The mast of a mobile machine folds down for transport and must land on something firm.
- Two upright steel cheeks, 170.6 mm apart inside, stand either side of the mast and are there to weld to.
- The folded mast lies on two rubber buffers, 30 mm across, 50 mm left and right of the centreline, each with an M8 stud 8 mm long. They touch the mast 151 mm from its hinge.
- The mast's moment about the hinge is 228 N m when folded. A gas spring normally bears most of it; assume that the spring has failed, and allow three times the static load for van journeys.
- An 8 mm upright plate, the gas spring's anchor, is welded to the underside, 51 to 59 mm left of centre.
- One per machine, 250 machines a year.

With no help from the gas spring, the buffers carry 228 / 0.151 = 1,510 N, or 755 N each. Each buffer stands 35 mm from the nearer cheek, so the bar bends with 755 × 0.0353 = 27 N m.

I choose flat S235, 36 wide and 12 thick. At a buffer's hole the section left is 28 × 12² / 6 = 672 mm³, which gives 40 MPa at rest and 120 MPa at three times the load, about half of yield.

The 36 mm width gives the 30 mm buffers a full seat. The 12 mm thickness also takes the 8 mm studs in threads of its own, so no nuts are needed underneath, where the anchor plate stands. The length is exactly the gap between the cheeks, and the bar helps to hold them at that distance. It is laser-cut, tapped twice, welded in and powder-coated with the chassis.

The model, in CadQuery:

```python
"""Rest bar."""

import cadquery as cq

MAST_Y = 80
BOSS_COLLAR = (34, 2)
BUSH_FLANGE = 2
PIVOT_PLAY = 0.3
SHIM_T = 1  # packs of 0 to 2, chosen at assembly, take up the weldments' scatter at the hinge
CHEEK_Y = MAST_Y + BOSS_COLLAR[1] + SHIM_T + BUSH_FLANGE + PIVOT_PLAY
REST_BAR = (36, 12)
REST_BUFFERS = [(-50, 0), (50, 0)]  # under the folded mast's front wall


result = (
    cq.Workplane("XY")
    .rect(2 * CHEEK_Y, REST_BAR[0])
    .pushPoints(REST_BUFFERS)
    .circle(8 / 2)
    .extrude(-REST_BAR[1])
)
```
